Could you draw the link between a pump's lever and its mount? It lets the lever's fulcrum swing, so that the plunger can run straight. We need 600 a year.

It joins two parallel pins of 5.96 mm diameter, 44 mm apart, and stands nearly upright. Each pin sits in a fork with a gap of 8.6 mm. Every pump stroke pulls the link with up to 3.2 kN and tilts it by 14°, greased, in workshop dust.

Round the upper pin, the lever's socket leaves a radius of 9 mm free. Round the lower pin there is also 9 mm toward the pump. Lower down, the reservoir's neck is 11 mm from the pin on that side, and its shoulder begins 21 mm below the pin.

It is a flat tension bar, so it is laser-cut from 8 mm C45, which leaves 0.3 mm on each side in the forks.

The 9 mm of room sets the width. Round ends of 8 mm radius clear both forks at every angle, and give a bar 16 mm wide. Beside each hole 10 × 8 mm of steel remains, so 3.2 kN makes 40 MPa there. The hole bears on its pin with 67 MPa. Neither needs a hardened link.

The holes are what matter. Both are reamed to 6 mm in one set-up, so that they are parallel and 44 mm apart; a skewed pair would push the lever sideways against its fork.

Below the lower pin the outline runs out into a short pointed tail, which stays clear of the reservoir's neck.

The model, in CadQuery:

```python
"""Link."""

import cadquery as cq

LINK_L = 44
LINK_W = 16
LINK_T = 8
LINK_TAIL = (10, -21)
PIN_D = 6

tail = (
    cq.Workplane("XY")
    .polyline([(-LINK_W / 4, -LINK_W / 3), LINK_TAIL, (LINK_W / 2, 0)])
    .close()
    .extrude(LINK_T / 2, both=True)
    .edges("|Z")
    .edges("<Y")
    .fillet(0.5)
)

result = (
    cq.Workplane("XY")
    .center(0, LINK_L / 2)
    .slot2D(LINK_L + LINK_W, LINK_W, 90)
    .extrude(LINK_T / 2, both=True)
    .union(tail)
    .faces(">Z")
    .workplane(origin=(0, 0, 0))
    .pushPoints([(0, 0), (0, LINK_L)])
    .hole(PIN_D)
)
```
